- Joins grippers to the last reducer of a 6 kg robot arm.
- Datum: the reducer's output face, on its axis, z outward, mm.
- Tool side: ISO 9409-1-31.5-4-M5, with Ø40 spigot, Ø20 recess 6 deep, and a 5 mm pin hole at 0° on the 31.5 circle.
- Output: Ø40, centring recess Ø12 × 2, eight M2.5 threads on Ø32 from 22.5°, and a hole for a 4 mm locating pin head at 180°, 16 from the axis. The pin's 3 mm shank, 6 long, is pressed into this part.
- A fixed ring round the output has a 41 mm opening, 5 high, with screw heads 3 higher. Tools wider than the spigot must clear the heads by 5.
- Peak loads: 18 N·m twist, 37 N·m tilt.
- A zero mark for a 4 mm pin must face the ring's, at 90°: a radial slot 4 wide and 1 deep in the ring's outer face. The pin stands parallel to the axis and must enter both.
- Coolant mist, frequent tool changes; 800 a year.

Threads, pin holes and screw heads crowd onto nearly one circle, with little more than 1 mm between them, and tools are changed often. That asks for strong steel: 42CrMo4, turned, drilled and reamed, then blackened.

The body is 14 mm thick: 5 for the ring, 3 for the heads and 6 of clearance. A short pilot of 11.97 mm centres it in the output.

Eight M2.5 screws, sunk 3 mm so that their heads lie below the tool face, clamp it. At 1 N·m each gives about 2 kN, and 16 kN × 0.2 × 0.016 m = 51 N·m of grip against 18. Tilt adds 4 × 37 / (8 × 0.032) = 580 N to the worst screw.

The locating pin's hole runs right through, so that the pin can be driven out. A shallow round groove in the rim takes the zero pin. It runs 11 mm down from the tool face and ends 3 above the output, 1 past the floor of the ring's mark, so the pin enters both. A groove of 8 mm would end 6 above the output and stop the pin 1 short of the ring's face.

CAD program (FreeCAD, mm):

```python
"""Tool flange."""

import math

import FreeCAD as App
import Part
from FreeCAD import Vector

HAND = 75
LEAD = 0.5
PRESS = 0.015
PLAY = 0.03  # clearance of the pilot in the output's recess, on the diameter
MARK_W = 4
MARK_L = 11  # from the tool face to 1 past the floor of the fixed ring's mark, so that the zero pin enters both
CLEAR = 2.9


def ring(pcd, count, first=0.5):
    """Points on a bolt circle; the first lies `first` steps from the x axis."""
    turns = [math.tau * (k + first) / count for k in range(count)]
    return [(pcd / 2 * math.cos(t), pcd / 2 * math.sin(t)) for t in turns]


R14_FLANGE, R14_OUT_H, R14_OUT_PCD, R14_OUT_SCREWS = 22, -5, 32, 8
R14_RECESS, R14_PIN_R = 12, -16
PIN_SHANK = 3
PIN_LEAD = 0.2
J6_SEAT = 44
J6_FACE = J6_SEAT + R14_FLANGE + R14_OUT_H
TOOL_D, TOOL_PCD, TOOL_RECESS, TOOL_RECESS_DEPTH, TOOL_PIN = 40, 31.5, 20, 6, 5  # ISO 9409-1-31.5-4-M5; the spigot stands 6 clear of the reducer's screw heads


def drill(d, spots):
    """Cylinders that pass through the whole flange."""
    return [Part.makeCylinder(d / 2, TOOL_T + 2, Vector(x, y, -1)) for x, y in spots]


def ream(d, spot, lead=0.3):
    """A through hole with a lead-in at the tool face."""
    mouth = Part.makeCone(d / 2, d / 2 + lead, lead, Vector(*spot, TOOL_T - lead))
    return drill(d, [spot]) + [mouth]


def circles(shape, level):
    """The circular edges at that height."""
    return [e for e in shape.Edges if isinstance(e.Curve, Part.Circle) and abs(e.CenterOfMass.z - level) < 1e-6]


TOOL_T = HAND - J6_FACE
TOOL_HEAD = TOOL_T - 3
PILOT_H = 1.8

# turned body
part = Part.makeCylinder(TOOL_D / 2, TOOL_T)
part = part.fuse(Part.makeCylinder((R14_RECESS - PLAY) / 2, PILOT_H + 1, Vector(0, 0, -PILOT_H)))
part = part.cut(Part.makeCylinder(TOOL_RECESS / 2, TOOL_RECESS_DEPTH + 1, Vector(0, 0, TOOL_T - TOOL_RECESS_DEPTH)))
part = part.removeSplitter()
part = part.makeChamfer(0.3, circles(part, -PILOT_H) + [e for e in circles(part, 0) if e.Curve.Radius > R14_RECESS])
part = part.makeChamfer(LEAD, circles(part, TOOL_T))

# output screws and their heads
output_screws = ring(R14_OUT_PCD, R14_OUT_SCREWS)
cuts = [Part.makeCylinder(5 / 2, TOOL_T - TOOL_HEAD, Vector(x, y, TOOL_HEAD)) for x, y in output_screws]
cuts += drill(CLEAR, output_screws)

# tool screws
cuts += drill(5, ring(TOOL_PCD, 4))

# tool pin
cuts += ream(TOOL_PIN, (TOOL_PCD / 2, 0))

# output dowel
cuts += ream(PIN_SHANK - PRESS, (R14_PIN_R, 0), PIN_LEAD)

# zero mark
cuts.append(Part.makeCylinder(MARK_W / 2, MARK_L, Vector(0, TOOL_D / 2 + 1, TOOL_T - MARK_L)))

for cut in cuts:
    part = part.cut(cut)

result = part
Part.show(result)
```
